We need the piece that passes a coil spring's force to a swinging suspension beam on a mobile robot. Heights are from the top of the steel block that the spring stands on.

- Spring: 24 mm inside, 32 outside, 72 long as fitted, where it pushes with 300 N; 13 N/mm.
- A shoulder screw stands upright in the block on the spring's axis: shoulder 8 mm, 40 high, then a head 13 across and 5.5 high. It must hold the spring back at its fitted length.
- The beam's flat underside rests at 76 mm on a level floor, without load. It comes down by up to 16 mm, tilting 2 degrees, which makes 510 N.
- Travel must end solidly at 18 mm.

The place is open to floor dust. 300 a year.

The piece has to sit inside the spring, hang on the screw's head and stop on the block, so it is a stepped sleeve. I turn it from C45 and drill it from both ends, cut the wide bore's floor flat, since a drill leaves a cone, then blacken it.

The body is 23 mm, which leaves 0.5 mm all round inside the spring. A 32 mm flange, 3 thick, covers the whole coil and puts the top at 75 mm, which leaves a gap of 1 mm under the resting beam. A 4 mm flange would reach the beam's own height, with no gap: if the screw's shoulder were 0.1 mm too long, or the beam sat as much too low, the beam would carry about 300 N on a level floor, where it should carry none. With the gap, the beam meets 495 N at 16 mm down, not 510.

An 8.1 mm bore, 22 long, guides it on the shoulder. Above that a 14 mm bore clears the screw's head, and its floor lies at 40 mm, so the head carries the 300 N. The seat is a ring of 81 mm², under 4 MPa. When the plunger goes down, the head stays inside the bore and never meets the beam.

The foot ends 18 mm above the block and lands on it at full travel. Foot and flange have 1 mm chamfers.

The model, in CadQuery:

```python
"""Spring plunger."""

import cadquery as cq

SPRING_D = 32
SPRING_L = 72
PLUNGER_D, PLUNGER_FLANGE, PLUNGER_TRAVEL = 23, 3, 18  # the flange ends 1 mm under the resting beam
SHOULDER_D = 8
SHOULDER_HEAD = 13
SHOULDER_SCREWS = {"Plunger screw": (40, 11, 5.5), "Lug screw": (8, 9, 3.1)}  # lengths of shoulder, thread and head: ISO 7379 and DIN 923


def section(corners):
    """The half section of a round piece, to revolve about Z."""
    return cq.Workplane("XZ").polyline([(d / 2, z) for d, z in corners]).close()


PLUNGER_H, PLUNGER_BORES = SPRING_L + PLUNGER_FLANGE, (SHOULDER_D + 0.1, SHOULDER_HEAD + 1)
PLUNGER_FLOOR = SHOULDER_SCREWS["Plunger screw"][0]
PLUNGER_SECTION = [(PLUNGER_BORES[0], PLUNGER_TRAVEL), (PLUNGER_D - 2, PLUNGER_TRAVEL), (PLUNGER_D, PLUNGER_TRAVEL + 1), (PLUNGER_D, SPRING_L), (SPRING_D, SPRING_L), (SPRING_D, PLUNGER_H - 1),
                   (SPRING_D - 2, PLUNGER_H), (PLUNGER_BORES[1], PLUNGER_H), (PLUNGER_BORES[1], PLUNGER_FLOOR), (PLUNGER_BORES[0], PLUNGER_FLOOR)]


def make_spring_plunger():
    # drawn at rest, with z = 0 at the top of the block; the screw's head holds it down against the spring
    return section(PLUNGER_SECTION).revolve(360, (0, 0, 0), (0, 1, 0))


result = make_spring_plunger()
```
